This part joins a drone's folding arm to its body and lets the arm swing by 55°. Measured along the arm from the fold axis: the body's wall lies 20 mm behind, 11° off square to the arm, with four M3 threads on 31 by 22 mm and a cable grommet 15 mm wide standing 1.2 mm proud; the arm ends in a tongue 16.9 mm thick, held by two 4 mm pins that leave its middle free for wires, with stop flats 7 mm behind the axis and a shoulder 16.5 mm ahead; a locking sleeve with a tapered bore, 26 mm at 6 mm and 24.2 mm at 16 mm, pushes over the joint. The rotor lifts with up to 30 N, 218 mm out; it works outdoors, and 40,000 are needed a year.

The shape combines a tilted flange, a fork, a cone and a wire way, and 40,000 a year pay for a die, so I cast it in A380 along the arm's axis. The fork is then milled and both cheeks are reamed in line, because the pins need a true axis.

The fork's gap is 17 mm, 0.1 mm over the tongue. Its floor lies 7 mm behind the axis and stops the arm both open and folded. The cheeks end in an arc of 15.9 mm about the pin, so the arm's shoulder at 16.5 mm swings past. Outside they carry the sleeve's taper.

The flange is 39 by 32 mm and 4 mm thick. At the wall the moment is 30 N × 238 mm = 7.1 N m; tipping about the flange's upper edge, 27 mm from the lower screws, it pulls each of them with about 130 N, easy for M3. A way about 12 mm wide takes the wires, and a recess about 17 mm wide clears the grommet.

The model, in FreeCAD:

```python
"""Hinge stub."""

import math
import FreeCAD as App
import Part
from FreeCAD import Vector


def tan(degrees):
    return math.tan(math.radians(degrees))


def corners_of(x, y):
    return [(x, y), (-x, y), (-x, -y), (x, -y)]


CAST_DRAFT = 1.5
CORE_DRAFT = 2
CLEAR = {2.2: 2.5, 2.5: 2.9, 3: 3.4, 4: 4.3, 6: 6.6}
DIHEDRAL = 9
FRAME_DRAFT = 2
HINGE_OUT = 20
FORK_D, FORK_GAP, FORK_FLOOR, FORK_REACH = 26, 17, 7, 16
CONE_FROM, CONE_D = 6, 24.2  # the cone that the sleeve wedges on
FLANGE_W, FLANGE_H, FLANGE_T = 39, 32, 4
STUB_SCREWS = corners_of(15.5, 11)
STUB_BORE, STUB_RECESS_D, STUB_RECESS = 12, 17.5, 3.8  # the recess clears the frame's grommet
PIN_D = 4

ALONG = App.Placement(Vector(0, 0, 0), App.Rotation(Vector(1, 1, 1), 120))  # turns a piece's z along an arm
STUB_WALL = App.Placement(Vector(-HINGE_OUT, 0, 0), App.Rotation(Vector(0, 1, 0), DIHEDRAL + FRAME_DRAFT)) * ALONG


def placed(shape, on):
    return shape.transformed(on.toMatrix())


def outline(length, width, radius, z):
    """A rectangle with rounded corners."""
    arcs = [Part.makeCircle(radius, Vector(x, y, z), Vector(0, 0, 1), 90 * i, 90 * i + 90)
            for i, (x, y) in enumerate(corners_of(length / 2 - radius, width / 2 - radius))]
    edges = []
    for arc, following in zip(arcs, arcs[1:] + arcs[:1]):
        start = arc.valueAt(arc.LastParameter)
        end = following.valueAt(following.FirstParameter)
        edges += [arc, Part.makeLine(start, end)]
    return Part.Wire(edges)


def pad(length, width, radius, z, height, draft):
    """A rounded plate that narrows by its draft."""
    inset = height * tan(draft)
    return Part.makeLoft([outline(length, width, radius, z),
                          outline(length - 2 * inset, width - 2 * inset, radius - inset, z + height)], True, True)


def post(d, height, z, draft):
    """A round boss or hole that narrows by its draft."""
    return Part.makeCone(d / 2, d / 2 - height * tan(draft), height, Vector(0, 0, z))


back = -HINGE_OUT - 5
flange = placed(pad(FLANGE_W + 0.3, FLANGE_H, 4, back, 15, CAST_DRAFT), ALONG)
flange = flange.cut(placed(Part.makeBox(80, 80, 30, Vector(-40, -40, FLANGE_T)), STUB_WALL))

barrel = Part.makeCone(FORK_D / 2 + 0.6, FORK_D / 2, CONE_FROM - back, Vector(0, 0, back))
nose = Part.makeCone(FORK_D / 2, CONE_D / 2, FORK_REACH - CONE_FROM, Vector(0, 0, CONE_FROM))
stub = flange.fuse(placed(barrel.fuse(nose), ALONG)).removeSplitter()
stub = stub.cut(placed(Part.makeBox(80, 80, 30, Vector(-40, -40, -30)), STUB_WALL))

stub = stub.cut(placed(post(STUB_BORE + 1, -back, back, CORE_DRAFT), ALONG))
stub = stub.cut(placed(post(STUB_RECESS_D, STUB_RECESS - HINGE_OUT - back, back, CORE_DRAFT), ALONG))

# the cheeks end in an arc about the pin
end = Part.makeBox(FORK_REACH, 2 * FORK_REACH, 2 * FORK_D, Vector(FORK_REACH / 2, -FORK_REACH, -FORK_D))
arc = Part.makeCylinder(FORK_REACH - 0.1, 2 * FORK_D + 2, Vector(0, 0, -FORK_D - 1))
stub = stub.cut(end.cut(arc.rotated(Vector(0, 0, 0), Vector(0, 0, 1), 180)))

gap = Part.makeBox(FORK_REACH + FORK_FLOOR, 2 * FORK_D, FORK_GAP, Vector(-FORK_FLOOR, -FORK_D, -FORK_GAP / 2))
stub = stub.cut(gap)

gate_flat = Part.makeBox(1.2, 6.4, 1.3, Vector(FLANGE_W / 2 + 0.2 - 1.2, -3.2, 0))
stub = stub.fuse(placed(gate_flat, STUB_WALL)).removeSplitter()

bores = [Part.makeCylinder(PIN_D / 2, FORK_D + 2, Vector(0, 0, -FORK_D / 2 - 1))]
for x, y in STUB_SCREWS:
    bores.append(placed(Part.makeCylinder(CLEAR[3] / 2, FLANGE_T + 1, Vector(x, y, -0.5)), STUB_WALL))
stub = stub.cut(bores)

result = stub.removeSplitter()
Part.show(result)
```
